- Holds a small moulded-looking end cap on the side of a robot, with no fastener visible from outside.
- Datum: the floor of a shallow recess, at a 5.5 mm hole for an M5 screw that comes from behind. The recess floor is 3 mm thick and the screw 10 mm long.
- The cap's flat inner face lies 30.5 mm in front of the datum. The cap is 3 mm ABS.
- The cap has to come off again for service.
- Load: a trolley scraping along the cap with 100 N, sideways, 33.5 mm from the datum.
- Indoors, wiped with disinfectant.
- One behind each of two caps, so 300 a year.

The cap's thin wall can't hold a thread, and a screw from outside would show. A short post bonded behind the cap solves both. I make it of ABS like the cap, so that the same adhesive joins them well.

Its length is the distance given, 30.5 mm. A diameter of 20 mm gives a broad foot and 314 mm² of bond. The scrape bends the foot with 100 N × 33.5 mm = 3.4 N m; with the bore taken off, that is about 4 MPa, far below what ABS bears.

The thread is a heat-set M5 insert in a 6 mm hole, since a thread cut in plastic would wear each time the cap is removed. The screw reaches 7 mm into it. The hole is 22 mm deep and stays blind, so the bonded end is whole. The post is sawn from rod and drilled once.

CAD program (CadQuery, mm):

```python
"""Cap post."""

import cadquery as cq

WALL = 3  # vacuum-formed ABS covers
SKIN = 1.5  # aluminium cabinet panels
CABINET_HALF = 185
CAPSULE_FACE = 210
RECESS_BEVEL = 7
DECK_POST_D = 20

BEZEL_FACE = CABINET_HALF - SKIN
INSERT_D, INSERT_DEEP = 6, 22  # heat-set M5 insert and its hole
CAP_POST_L = CAPSULE_FACE - WALL - (BEZEL_FACE - RECESS_BEVEL)
d = DECK_POST_D
length = CAP_POST_L
bore = INSERT_D
depth = INSERT_DEEP

rod = cq.Workplane("XY").circle(d / 2).extrude(length)
rod = rod.cut(cq.Workplane("XY").circle(bore / 2).extrude(depth))

result = rod
```
